Gas struts help to raise the camera arm of a sewer crawler, and each strut end turns on one of these. The strut's eye is 4 mm wide with a 4.2 mm bore, and its middle runs 7.7 mm off the mounting face. At the arm that face belongs to a 5.5 mm aluminium wall with an M4 thread right through into the dry motor room, which must stay sealed; at the rail it is a 3 mm steel plate with a 4.5 mm hole and an M4 nut behind. One design must serve both. Arm and rail are 15.4 mm apart, the strut pushes with 100 N square to the part, and sewage reaches it. Production needs 1,200 a year.

The load hangs 7.7 mm off the face. If the clamping ever slackens, the 3 mm neck behind the thread takes all of it, and the thread grips only from 1.1 mm below the face: 100 × 8.8 = 880 N mm, or about 330 MPa. At the rail the nut grips 3 mm below the face: 100 × 10.7 = 1,070 N mm on the thread's 3.14 mm core, or about 350 MPa. Soft stainless would bend, so I turn the pin from 420 and harden it.

An 8 mm collar, 5.6 mm long, seats on the face and holds the eye at its distance. The neck beside the thread lets the collar seat fully. Flats 7 mm apart take a thin spanner and stop 1 mm short of the face, so the seat stays a full circle.

The thread reaches 7 mm: enough for the whole arm wall, and for plate and nut together. It goes in with medium thread locker, which also seals it in the arm wall. Beyond the collar a 4 mm journal carries the eye, and a 3.2 mm groove takes a retaining clip. The pin stands 11.6 mm off the face, inside the 15.4 mm gap.

CAD program (CadQuery, mm):

```python
"""Strut pin."""

import cadquery as cq

STRUT_COLLAR = 5.6

eye = STRUT_COLLAR + 4.2

pin = (
    cq.Workplane("XZ")
    .polyline([
        (0, -7), (1.6, -7), (2, -6.6), (2, -1.1), (1.5, -1.1), (1.5, 0),
        (4, 0), (4, STRUT_COLLAR), (2, STRUT_COLLAR),
        (2, eye), (1.6, eye), (1.6, eye + 0.7), (2, eye + 0.7),
        (2, eye + 1.5), (1.7, eye + 1.8), (0, eye + 1.8),
    ])
    .close()
    .revolve(360, (0, 0, 0), (0, 1, 0))
)

flats = (
    cq.Workplane("XY")
    .workplane(offset=1)
    .pushPoints([(0, -4.25), (0, 4.25)])
    .rect(10, 1.5)
    .extrude(STRUT_COLLAR - 1)
)

result = pin.cut(flats)
```
